The outer face of a robot's ear shows a glowing ring, 26.4 to 29 mm in diameter, and a 6 mm dot from a light guide glued behind it, and must let no other light out. With the lamp board's outer face as datum, the cap rests on the board's rim (42.8 mm across) and is held by a band that has a 42.8 mm opening from 1.2 to 2.4 mm and is 44.4 mm wide below; a 1.8 mm key pin stands 0.9 mm high at 20.8 mm radius and 30°, screw heads reach 1.4 mm at 15.2 mm radius, and a microphone 8.4 mm from the centre at 90°, toward the robot's face, needs a 2 mm port and a flat face at 3.4 mm for its seal. It may stand out 8 mm, feels only the band's 10 N or so, and 100 are needed a year.

Narrow windows and a smooth visible face suit a resin print, and black resin stops stray light.

The cap is a shallow cup. A 44 mm flange, 1.2 mm thick, is trapped between the board and the band's lip, so no screw shows; above it the 42.4 mm body passes the lip with 0.2 mm all round. The front is 2.5 mm thick, from the 3.4 mm that the microphone's seal needs to 5.9 mm, and has a 3 mm rounded edge.

The ring's window is cut as three arcs of 110°. The bridges between them, about 2.4 mm wide, hold the middle in place. Windows and centre hole are 0.1 mm larger all round than the lit shapes.

A notch in the flange fits over the key pin with about 0.2 mm a side, so the port always lands on the microphone. A notch right through the wall would let light out: 0.3 mm above the pin and 0.2 mm on each side, then up the gap at the band's lip. So the notch starts at 19.5 mm radius, 0.4 mm short of the pin, and the wall reaches inward to 18.5 mm all round, from the board to the front; that leaves 1 mm of black resin behind the notch, clear of the 3.2 mm screw heads, which end at 16.8 mm.

CAD program (FreeCAD, mm):

```python
"""Ear cap. Z points outward; the lamp board's outer face, the brief's datum, is at Z = 91.6."""

import math

import FreeCAD as App
import Part
from FreeCAD import Vector

PCB_T = 1.6
EAR_D = 44
EAR_X1 = 90
BAND_X1 = 94
BAND_LIP = 1.2
CAP_D, CAP_X1, CAP_EDGE = 42.4, 97.5, 3
GLOW_RING, GLOW_DOT, GLOW_ANGLES = (29, 26.4), 6, (30, 150, 270)
EAR_KEY_ANGLE = 30
MIC_AT = (0, 8.4)
MIC_PORT = 2
UP = Vector(0, 0, 1)


def sector(r0, r1, middle, span, z, height):
    outer = Part.makeCylinder(r1, height, Vector(0, 0, z), UP, span)
    inner = Part.makeCylinder(r0, height, Vector(0, 0, z))
    return outer.cut(inner).rotated(Vector(0, 0, 0), UP, middle - span / 2)


EAR_BOARD_TOP = EAR_X1 + PCB_T
CAP_INSIDE = CAP_X1 - 2.5

r, lip = CAP_D / 2, BAND_X1 - BAND_LIP

# The (r, z) outline of a round piece, with its outer top corner rounded
edge_r, edge_z = r - CAP_EDGE, CAP_X1 - CAP_EDGE
k = CAP_EDGE * math.sqrt(0.5)
points = [(r, edge_z), (r, lip), (EAR_D / 2, lip), (EAR_D / 2, EAR_BOARD_TOP), (r - 2.7, EAR_BOARD_TOP),
          (r - 2.7, CAP_INSIDE), (GLOW_DOT / 2 + 0.1, CAP_INSIDE), (GLOW_DOT / 2 + 0.1, CAP_X1), (edge_r, CAP_X1)]
outline = Part.makePolygon([Vector(x, 0, z) for x, z in points])
corner = Part.Arc(Vector(edge_r, 0, CAP_X1), Vector(edge_r + k, 0, edge_z + k), Vector(r, 0, edge_z)).toShape()
cap = Part.Face(Part.Wire(outline.Edges + [corner])).revolve(Vector(0, 0, 0), UP, 360)

cap = cap.cut(sector(r - 1.7, EAR_D, EAR_KEY_ANGLE, 6, EAR_BOARD_TOP, lip - EAR_BOARD_TOP))  # for the key pin; the wall behind it keeps the light in
cap = cap.cut(Part.makeCylinder(MIC_PORT / 2, CAP_X1 - CAP_INSIDE, Vector(*MIC_AT, CAP_INSIDE)))
for a in GLOW_ANGLES:  # the light ring's window, between three bridges
    cap = cap.cut(sector(GLOW_RING[1] / 2 - 0.1, GLOW_RING[0] / 2 + 0.1, a, 110, CAP_INSIDE, 3))

result = cap.removeSplitter()
Part.show(result)
```
